Background: a small tug drives on four wheels with polyurethane tyres. This is the wheel's body; the tyre is moulded onto it afterwards.

Distances are in mm from the wheel's outer face, inward:

- Finished tyre Ø150 × 50. Under torque it must not creep round the hub, even if the bond fails.
- Axle Ø25 with an 8 mm key that stands 3 mm proud and bears over 24 mm inside the hub.
- A clamping cap, Ø44 × 7, must end flush with the outer face.
- A sprocket hub, Ø46, ends 42.65 in and is clamped against this part.
- Load 540 N on the tread, peak torque 50 N m.
- Low weight helps, since the wheel is unsprung. Dusty floors occur.
- 800 a year.

Aluminium 6061-T6 keeps the wheel light and is strong enough at the key: 50 N m on a 12.5 mm radius is 4,000 N, over 24 × 3 mm about 55 N/mm². The body is turned, then drilled and broached, and hard-anodised.

The rim is Ø134 × 42 mm, which leaves 8 mm of tyre. On both sides the body steps down to Ø104, so that the tyre wraps the rim's flanks. Eight 8 mm holes run through the rim on a 118 mm circle. The polyurethane fills them, and each plug is held at both ends. If the bond lets go, 50 N m puts 106 N on each plug, about 1 N/mm² in shear.

A 55 mm recess, 7 mm deep, sinks the cap. The inner face is hollowed to Ø88 so that the sprocket's hub can reach its seat. The outer face also has a ring groove.

The model, in FreeCAD:

```python
"""Wheel hub. z runs outward along the axle from the middle between two wheels: the wheel's outer face is at z = 175, its inner face at z = 125."""

import math
import FreeCAD as App
import Part
from FreeCAD import Vector

EDGE = 0.5  # lead-in chamfer of turned pieces
WHEEL_D, WHEEL_W, TRACK = 150, 50, 300
WHEEL_IN, WHEEL_OUT = (TRACK - WHEEL_W) / 2, (TRACK + WHEEL_W) / 2
HUB_D, HUB_RING, HUB_RING_W, HUB_RING_DEEP, HUB_RECESS = 104, 79, 8, 5, 55
CAP_T = 7
TREAD_T = 8
TREAD_SIDE = 4
ANCHORS, ANCHOR_D, ANCHOR_PCD = 8, 8, 118  # holes through the rim, which the tread fills
AXLE_BEARING = (25, 52, 15)  # 6205
AXLE_D = AXLE_BEARING[0]
KEY_W = 8
CHAIN_Y = 110
TOOTH_T = 5.3
WHEEL_SPROCKET_L = 25
SPROCKET_Y = CHAIN_Y - TOOTH_T / 2
HUB_IN = SPROCKET_Y + WHEEL_SPROCKET_L


def circle_of(diameter, count, start=0):
    return [(diameter / 2 * math.cos(a), diameter / 2 * math.sin(a)) for a in (math.radians(start + 360 * k / count) for k in range(count))]


def level(spots, z):
    return [Vector(x, y, z) for x, y in spots]


def stepped(steps, sign=1, edge=EDGE):
    """Points (radius, z) along steps (diameter, from, to) of a shaft (sign 1) or a bore (-1), with lead-in chamfers."""
    points = []
    for k, (d, z0, z1) in enumerate(steps):
        for z, way, other in ((z0, 1, k - 1), (z1, -1, k + 1)):
            rise = sign * (d - steps[other][0]) / 2 if 0 <= other < len(steps) else 2 * edge
            points += [(d / 2 - sign * edge, z), (d / 2, z + way * edge)][::way] if rise > edge and d else [(d / 2, z)]
    return points


def half_section(outside, bore):
    """The face of a turned piece about z."""
    points = [Vector(r, 0, z) for r, z in stepped(outside) + stepped(bore, -1)[::-1]]
    return Part.Face(Part.makePolygon(points + points[:1]))


CAP_Y = WHEEL_OUT - CAP_T
RIM_D, KEYWAY_TOP = WHEEL_D - 2 * TREAD_T, AXLE_D / 2 + 3.3
HUB_OUTSIDE = [(HUB_D, WHEEL_IN, WHEEL_IN + TREAD_SIDE), (RIM_D, WHEEL_IN + TREAD_SIDE, WHEEL_OUT - TREAD_SIDE), (HUB_D, WHEEL_OUT - TREAD_SIDE, WHEEL_OUT)]
HUB_INSIDE = [(88, WHEEL_IN, HUB_IN), (AXLE_D, HUB_IN, CAP_Y), (HUB_RECESS, CAP_Y, WHEEL_OUT)]
ANCHOR_SPOTS, RIM_W = level(circle_of(ANCHOR_PCD, ANCHORS), WHEEL_OUT - TREAD_SIDE), WHEEL_W - 2 * TREAD_SIDE

hub = half_section(HUB_OUTSIDE, HUB_INSIDE).revolve(Vector(0, 0, 0), Vector(0, 0, 1), 360)

ring_base = Vector(0, 0, WHEEL_OUT - HUB_RING_DEEP)
ring = Part.makeCylinder((HUB_RING + HUB_RING_W) / 2, HUB_RING_DEEP, ring_base)
ring = ring.cut(Part.makeCylinder((HUB_RING - HUB_RING_W) / 2, HUB_RING_DEEP, ring_base))
hub = hub.cut(ring)

keyway = Part.makeBox(KEYWAY_TOP, KEY_W, WHEEL_W, Vector(0, -KEY_W / 2, WHEEL_IN))
hub = hub.cut(keyway)

for spot in ANCHOR_SPOTS:
    hub = hub.cut(Part.makeCylinder(ANCHOR_D / 2, RIM_W, spot, Vector(0, 0, -1)))

result = hub
Part.show(result)
```
